This is the handle-end frame of a generator's welded cage, measured from its middle at the level of the bottom tubes' axes: it meets the rear frame's two round ends, 32 mm outside, 488 mm apart and 359 mm behind its own plane, and carries two roof tubes at 523 mm height, 160 mm either side of the middle. A tank 448 mm wide, whose neck reaches 506 mm, has to slide through it. On each upright a folding handle with a fork 33 mm wide inside turns on an M8 bolt at 327 mm height, and a lift of 175 N, 276 mm ahead of the upright, presses the handle's end against the upright about 42 mm above that bolt; the set lives outdoors, and 20,000 hoops are needed a year.

The hoop has to be a leg, an upright, a roof bar and their mirror image, with nothing across the tank's path. One length of 32 x 1.5 mm S235 tube does it without a welded corner. The outside diameter suits both the rear frame and the forks, with 1 mm of play in the fork.

The four bends share one 64 mm radius, twice the diameter, so one mandrel tool makes them all. At least 295 mm of straight tube lies beside each bend for the clamps.

The lift puts 175 N x 276 mm = 48 N m into an upright. Over a section modulus of 1,050 mm³ that is 46 MPa. The 8.5 mm pivot holes run crosswise, so they take metal near the neutral axis, where bending stress is low. They are drilled in a jig after bending, which keeps both handles in line. Powder coat follows welding, but hardly reaches the tube's inside. Rain and the coating line's rinse water get in at the pivot holes, and without a way out they would lie in the bottom legs and rust them from within. So each leg has a 6 mm drain hole in its underside, 300 mm behind the hoop's plane.

The model, in CadQuery:

```python
"""Front hoop."""

import cadquery as cq

TUBE, WALL, BEND_R = 32, 1.5, 64
HALF_W, HALF_L, LOW, HIGH = 244, 325, 124, 647
BUTT_Y = 34
PIVOT_Z = 451
PIVOT_HOLE = 8.5
DRAIN, DRAIN_Y = 6, 300


def bent_tube(points, d, r, wall=WALL):
    path = cq.Wire.makePolygon(points).fillet(r)
    return (
        cq.Workplane("XZ", origin=points[0])
        .circle(d / 2)
        .circle(d / 2 - wall)
        .sweep(path)
    )


def hoop_path(leg):
    side = [(leg, 0), (0, 0), (0, HIGH - LOW)]
    return [(-HALF_W, y, z) for y, z in side] + [(HALF_W, y, z) for y, z in side[::-1]]


pivot = (
    cq.Workplane("YZ", origin=(0, 0, PIVOT_Z - LOW))
    .circle(PIVOT_HOLE / 2)
    .extrude(HALF_W + TUBE, both=True)
)

# through the underside of each bottom leg only
drains = (
    cq.Workplane("XY")
    .pushPoints([(-HALF_W, DRAIN_Y), (HALF_W, DRAIN_Y)])
    .circle(DRAIN / 2)
    .extrude(-TUBE)
)

hoop = bent_tube(hoop_path(HALF_L + BUTT_Y), TUBE, BEND_R).cut(pivot).cut(drains)

result = hoop
```
